The wrist housing of our robot arm is cut off at 45°, and this part closes it over the electronics. It comes off for service and must go back on the right way round.

Datum is the centre of the cut face, X toward the housing's side port, Z outward. The casting's outside there is close to an ellipse of 109 × 77 mm. M3 threads, 6.5 mm deep, lie at X -35, Y ±24 and at X 37, Y ±22. A foam gasket, 1.5 mm thick with 5.2 mm holes at the threads, has to be squeezed to 1 mm; it ends at X ±52.9.

Underneath, a 55 mm round board has its centre at X 17.6, Z 13.4. It is tilted 45° to the face, its upper side facing toward +X, and wires rise 19 mm above it. The wrist works next to people's hands: nothing sharp, no proud screws. Dust and damp cloths. 1,500 a year.

The tilted board sets the shape: low at one end, high toward the port. The dome rises from the 109 × 77 mm rim to a smaller tilted top with a 60 mm crown radius and a 12 mm edge radius, so a hand meets no corner.

It is moulded in PC-ABS with a 2.4 mm wall, which thins to 2 mm at the low end of the rim and grows to 3 mm at the port end. Everything leaves the mould square to the rim, so screw wells, bosses and holes are all tapered that way.

At the low end the heads bear 2 mm above the rim, with M3 × 8 button heads. Near the port they bear at 23 mm, with M3 × 30 button heads. That puts 5 and 6 mm of screw in the threads. At the heads' downhill edges the dome is 2.7 and 23.6 mm above the rim, and the edges, 0.25 mm thick, reach 2.25 and 23.25 mm, so all four heads lie about 0.4 mm below it. Seats at 4 and 24 mm, with taller socket heads near the port, would leave them standing out of the sloping dome, measured along the screws by about 1.5 mm at the low end and over 2.5 mm near the port. Each well runs out through the dome on its downhill side, at its full width; a plain round well would leave a sharp lip there, about 0.2 mm high at the low end. A 5.2 mm collar under each screw stands 1 mm below the rim and stops on the casting, so the gasket is squeezed by a third and no more. The uneven screw pattern lets the cap on one way only. A flat on the low tip takes the gate.

The model, in FreeCAD:

```python
"""Small cap. Its rim lies on z = 0, which is 1 mm above the brief's datum, the casting's cut face."""

import math

import FreeCAD as App
import Part
from FreeCAD import Vector

SLANT = 45
WINDOW = (46, 33)
CAP_SCREWS = (35, 24)
CAP_KEY = 2
CAP_CROWN = 60
CAP_EDGE = 12
CAP = [(45, -3, 3, 54.5, 38.5), (13, -12, 52, 27, 29.5)]  # tilt, x, z, half length, half width
CAP_WALL = 2.4
CAP_WELL = 6.4
CAP_LAND = 0.8  # off the sharp tip
CAP_BOSS = 9
CAP_STOP = (5.2, 1)  # a collar under each screw bears on the housing and leaves the gasket two thirds
CAP_SEATS = (2, 23)  # height of the screw heads far from the port and near it; button heads lie below the dome
X, Y, Z = Vector(1, 0, 0), Vector(0, 1, 0), Vector(0, 0, 1)


def slant():
    """The face that the cap sits on."""
    return App.Placement(Vector(CAP[0][1], 0, CAP[0][2]), App.Rotation(Y, -SLANT))


def lug_places():
    """On a wrist the pair near the port is set apart, so that the cap screws on one way only."""
    x, y = CAP_SCREWS
    return [Vector(end * x + key, side * (y - key), 0) for end, key in ((-1, 0), (1, CAP_KEY)) for side in (-1, 1)]


def lug(p, width, height, taper):
    """A lug that stands on p, widens upwards and runs outward beyond the dome."""
    outward = Vector(p.x / WINDOW[0] ** 2, p.y / WINDOW[1] ** 2, 0).normalize()
    side = Z.cross(outward)
    low = width / 2
    high = low + height * math.tan(math.radians(taper))
    top = p + Z * height
    round_end = Part.makeCone(low, high, height, p, Z, 180)
    round_end.rotate(p, Z, math.degrees(math.atan2(outward.y, outward.x)) + 90)
    section = Part.makePolygon([p - side * low, p + side * low, top + side * high, top - side * high, p - side * low])
    return round_end.fuse(Part.Face(section).extrude(outward * 20)).removeSplitter()


def ellipse(length, width):
    if width > length:
        curve = Part.Ellipse(Vector(0, width, 0), Vector(-length, 0, 0), Vector(0, 0, 0))
    else:
        curve = Part.Ellipse(Vector(length, 0, 0), Vector(0, width, 0), Vector(0, 0, 0))
    return Part.Wire([curve.toShape()])


def cap_dome(wall=0):
    """The cap's outside, or with a wall the room under it."""
    places = [slant().inverse() * App.Placement(Vector(x, 0, z), App.Rotation(Y, -tilt)) for tilt, x, z, _, _ in CAP]
    sections = [ellipse(length - 1.25 * wall, width - wall).transformed(place.toMatrix())
                for place, (*_, length, width) in zip(places, CAP)]
    dome = Part.makeLoft(sections, True)
    # the sphere's seam and poles lie away from the crown
    crown = places[-1] * App.Placement(Vector(0, 0, -CAP_CROWN - 0.5), App.Rotation(Y, -90) * App.Rotation(Z, 180))
    sphere = Part.makeSphere(CAP_CROWN - wall).transformed(crown.toMatrix())
    dome = dome.common(sphere).Solids[0]
    top = [f for f in dome.Faces if isinstance(f.Surface, Part.Sphere)][0]
    return dome.makeFillet(CAP_EDGE - wall, top.Edges)


def cap_seats(heights):
    """Where the screw heads bear: the pair far from the port, then the pair near it."""
    return [p + Z * heights[p.x > 0] for p in lug_places()]


def cap_outside(dome, seats):
    tip = Part.makeBox(10, 100, 100, Vector(CAP_LAND - CAP[0][3] - 10, -50, -50))
    outside = dome.cut(tip)
    # each well runs out through the dome downhill, so that no sharp lip is left
    outside = outside.cut([lug(seat, CAP_WELL, 30, 1) for seat in seats])
    stops = [Part.makeCone(CAP_STOP[0] / 2 - 0.05, CAP_STOP[0] / 2, CAP_STOP[1], Vector(seat.x, seat.y, -CAP_STOP[1]))
             for seat in seats]
    return outside.fuse(stops)


def cap_inside(room, seats):
    """The room less four bosses that are webbed to the wall, and the screw holes."""
    inside = room.cut([lug(p - Z, CAP_BOSS, 50, 0.6) for p in lug_places()])
    holes = []
    for seat in seats:
        depth = seat.z + CAP_STOP[1]
        holes.append(Part.makeCone(1.6 + 0.01 * depth, 1.6, depth, Vector(seat.x, seat.y, -CAP_STOP[1])))
    return inside.fuse(holes)


dome = cap_dome()
room = cap_dome(CAP_WALL)
seats = cap_seats(CAP_SEATS)

result = cap_outside(dome, seats).cut(cap_inside(room, seats))
Part.show(result)
```
